The head of a serving robot is a hollow ball of 130 mm outside radius with a window for a face. This part closes the window, so that two lit eyes shine through while the board behind them stays hidden. Measured from the ball's centre, the window's straight top edge lies 52 mm up, its greatest width is 178 mm at 5 mm below, and its curved lower edge reaches 63 mm below; a soft mounting strip, 6 mm wide and 0.8 mm thick, runs round it on the ball. The eye board stands 86 mm ahead of the centre, the head swells by up to 0.7% in room air, staff wipe the face daily, and 300 are needed a year.

The part has to pass light, hide a board and follow a ball. Smoked acrylic does the first two. A 2 mm sheet draped hot over a ball gives the third with one simple tool, and a router then cuts the outline.

The inside radius is 130.8 mm, the head plus the strip, so the rim lies evenly on its bed. The wall is drawn at 1.6 mm, because the sheet thins as it stretches. The outline is the window grown by 6 mm all round, the strip's full width, which makes it 190 mm wide and 127 mm high. Its corners are rounded to 19 mm, so there is no sharp point to catch a cloth or start a crack.

The head's growth comes to about 0.7 mm over the 95 mm half width. The soft strip takes that up in shear, so the acrylic needs no screw holes. The face stands 2.4 mm proud of the head.

The model, in CadQuery:

```python
"""Visor."""

import cadquery as cq

HEAD_R = 130
VISOR_TOP, VISOR_SIDE, VISOR_FOOT, VISOR_CHIN, VISOR_R = (85, 58), (95, -5), (89, -59), -69, 19
VISOR_WALL = 1.6
VISOR_TAPE = 0.8  # foam tape in the visor's lap; it gives as the head grows

top, side, foot = ([(x, z), (-x, z)] for x, z in (VISOR_TOP, VISOR_SIDE, VISOR_FOOT))
visor_outline = (
    cq.Workplane("XZ")
    .moveTo(*top[1])
    .lineTo(*top[0])
    .threePointArc(side[0], foot[0])
    .threePointArc((0, VISOR_CHIN), foot[1])
    .threePointArc(side[1], top[1])
    .close()
    .extrude(200)
    .edges("|Y")
    .fillet(VISOR_R)
)

visor = (
    cq.Workplane("XY")
    .sphere(HEAD_R + VISOR_TAPE + VISOR_WALL)
    .cut(cq.Workplane("XY").sphere(HEAD_R + VISOR_TAPE))
    .intersect(visor_outline)
)

result = visor
```
